One side of the fork that holds a robot's wrist: it supports the tilt axis's outer bearing and houses the leads that cross that axis. Datum: tilt axis, x forward, z up; height 0 on the forearm's side face.

- Forearm face ends at x = −130. M5 threads at x −248 and −141, z ±22; 5 mm pin holes at the same x, z = 0.
- Bearing 35 × 47 × 7 at height 2–9, loaded with up to 800 N. The wrist's journal ends at 9.
- On the journal: a socket 34.5 mm across, up to height 13, and on that a lead spool, up to height 25.3. Its two flat leads need a round space 66 mm across to wind in.
- Lead coupler: 48 × 26 × 12.5 mm at x = −98, M3 ears at z ±18.
- A motor's end, 48 mm across, stands up to height 21 at x = −187.5. Its signal plug reaches back to x = −225.
- The wrist sweeps past up to height 1.5, except within 28 mm of the axis.

Keep within z ±45 and height 30. Leads must be reachable from outside. 600 a year, oil mist.

All the walls are straight and every feature but a marking dot opens to one of two sides, so the arm is milled from 6061 plate in two set-ups with no pattern.

It is 82 mm wide and 26 mm high, with a round end about the tilt axis. From outside, a duct 13 mm deep leaves 8 mm side walls. Floor and spool seat are then level, and coupler and spool stay under the rim. A 66 mm drum surrounds the spool, and an 8 mm slot leads the flat leads into it at a tangent. An opening in the floor lets the motor's end through. Twelve M3 threads in the rim take a lid.

From inside, the bearing's seat is 46.97 mm across for a press fit. Round a 52 mm boss, the face is cut back 4 mm to clear the wrist by 2.5 mm.

The 800 N acts 141 mm from the nearest screws: 113 N m. The 9 mm floor alone, 82 mm wide, has 10,090 mm³, so the stress is 11 MPa.

CAD program (CadQuery, mm):

```python
"""Cable arm. The tilt axis runs along y at x = 600, z = 0; height 0 lies at y = 47, and +y points outward."""

from math import radians, sqrt, tan
import cadquery as cq

FOREARM_LENGTH = 600
LEAD = 0.5  # lead-in chamfer
RING_PRESS = 0.03  # outer rings in aluminium, over 30 across
PITCH = {3: 0.5}
CLEAR = {5: 5.5}
MARK = 3, 1  # diameter and depth of the two dots that face each other across a joint at its zero
DRILL_POINT = 118

B61807_OUTSIDE = 47
DOWEL, DOWEL_SHORT = 5, 12
FORK_ROOT = 470
FORK_FAR = 47
MOTOR_WELL = 360, 447
DUCT_FROM, DUCT_HALF, DUCT_T, DUCT_FLOOR, DUCT_WALL = 338, 41, 26, 13, 8
DUCT_RELIEF, DUCT_BOSS = 4, 52  # the wrist's head and plug lid pass them by 2 and more
DUCT_SCREW, DUCT_SCREWS, DUCT_DOWELS = 5, ((352, 22), (459, 22)), ((352, 0), (459, 0))
DUCT_LID_SCREW, DUCT_LID_SCREWS = 3, ((345, 34), (410, 37), (475, 37), (540, 37), (605, 36.5), (632, 18.5))
DRUM_D, DRUM_WALL, DRUM_SLOT = 2 * (DUCT_HALF - DUCT_WALL), 5, 8
COUPLER_X = 502
COUPLER_EAR = 18
COUPLER_SCREW = 3
TRUNNION_END = 56


def above_and_below(spots):
    return [(x, side * y) for x, y in spots for side in (1, -1)]


def near(y):
    """Seen from -y: x, z."""
    return cq.Workplane("XZ", origin=(0, y, 0))


def far(y):
    """Seen from +y: x, -z."""
    return cq.Workplane(cq.Plane((0, y, 0), (1, 0, 0), (0, 1, 0)))


def pocket(plane, x0, y0, x1, y1, radius, height):
    """A rounded rectangle that rises from its plane."""
    return plane.moveTo(x0, y0).rect(x1 - x0, y1 - y0, centered=False).extrude(height).edges("|Y").fillet(radius)


def turned(plane, spots, profile):
    """A profile (radius, height) revolved about the plane's normal at each spot."""
    tool = cq.Workplane("XZ").polyline(profile).close().revolve(360, (0, 0), (0, 1)).val()
    return plane.pushPoints(spots).eachpoint(lambda loc: tool.moved(loc), True)


def point(d):
    """Height of the drill's point."""
    return d / 2 / tan(radians(DRILL_POINT / 2))


def stepped(plane, spots, d, depth, drill, drill_depth):
    """Tapped or reamed holes, with the drill running on below."""
    return turned(plane, spots, [(0, 0), (d / 2, 0), (d / 2, -depth), (drill / 2, -depth),
                                 (drill / 2, -drill_depth), (0, -drill_depth - point(drill))])


def tapped(plane, spots, d, depth):
    return stepped(plane, spots, d, depth, d - PITCH[d], depth + 2.5 * PITCH[d])


DUCT_TOP = FORK_FAR + DUCT_T
DUCT_BED = FORK_FAR + DUCT_FLOOR
AXIS = [(FOREARM_LENGTH, 0)]

arm = (
    far(FORK_FAR)
    .moveTo(DUCT_FROM, -DUCT_HALF)
    .lineTo(FOREARM_LENGTH, -DUCT_HALF)
    .threePointArc((FOREARM_LENGTH + DUCT_HALF, 0), (FOREARM_LENGTH, DUCT_HALF))
    .lineTo(DUCT_FROM, DUCT_HALF)
    .close()
    .extrude(DUCT_T)
    .edges("|Y").edges("<X").fillet(14)
)

# inner
relief = FORK_FAR + DUCT_RELIEF
spigot = near(relief).pushPoints(AXIS).circle(DUCT_BOSS / 2).extrude(DUCT_RELIEF).faces("<Y").chamfer(LEAD)
arm = arm.cut(
    pocket(near(relief), FORK_ROOT + 4, -54, FOREARM_LENGTH + DUCT_HALF + 12, 54, 10, DUCT_RELIEF).cut(spigot)
)

seat, seat_depth = (B61807_OUTSIDE - RING_PRESS) / 2, TRUNNION_END - FORK_FAR
recess, recess_depth = (B61807_OUTSIDE - 5) / 2, DUCT_FLOOR + 1
arm = arm.cut(turned(near(FORK_FAR), AXIS, [
    (0, 0), (seat + LEAD, 0), (seat, -LEAD), (seat, -seat_depth),
    (recess, -seat_depth), (recess, -recess_depth), (0, -recess_depth),
]))

dowel_depth = DOWEL_SHORT / 2 + 0.5
arm = arm.cut(stepped(near(FORK_FAR), DUCT_DOWELS, DOWEL, dowel_depth, DOWEL - 0.2, dowel_depth + 1.5))

# outer
start, end = MOTOR_WELL
drum, depth = DRUM_D / 2, DUCT_T - DUCT_FLOOR
duct_end = FOREARM_LENGTH - drum - DRUM_WALL
arm = arm.cut(pocket(far(DUCT_BED), DUCT_FROM + DUCT_WALL, -drum, duct_end, drum, 6, depth))

slot_y = DRUM_SLOT - drum
arm = arm.cut(
    far(DUCT_BED)
    .moveTo(duct_end - 12, -drum)
    .lineTo(FOREARM_LENGTH, -drum)
    .threePointArc((FOREARM_LENGTH, drum), (FOREARM_LENGTH - sqrt(drum**2 - slot_y**2), slot_y))
    .lineTo(duct_end - 12, slot_y)
    .close()
    .extrude(depth)
)

arm = arm.cut(pocket(far(FORK_FAR - 0.5), start + 2, -32, end - 1, 32, 8, DUCT_FLOOR + 0.5))
arm = arm.cut(
    far(DUCT_BED).pushPoints(above_and_below(DUCT_SCREWS)).circle(CLEAR[DUCT_SCREW] / 2).extrude(-DUCT_FLOOR - 0.5)
)
arm = arm.cut(tapped(far(DUCT_TOP), above_and_below(DUCT_LID_SCREWS), DUCT_LID_SCREW, 7))
arm = arm.cut(tapped(far(DUCT_BED), above_and_below([(COUPLER_X, COUPLER_EAR)]), COUPLER_SCREW, 5))

# a dot drilled into the rim of the joint
mark_d, mark_depth = MARK
rim = cq.Workplane(cq.Plane((FOREARM_LENGTH, TRUNNION_END, -DUCT_HALF), (1, 0, 0), (0, 0, -1)))
arm = arm.cut(turned(rim, [(0, 0)], [
    (0, 1), (mark_d / 2, 1), (mark_d / 2, -mark_depth), (0, -mark_depth - point(mark_d)),
]))

result = arm
```
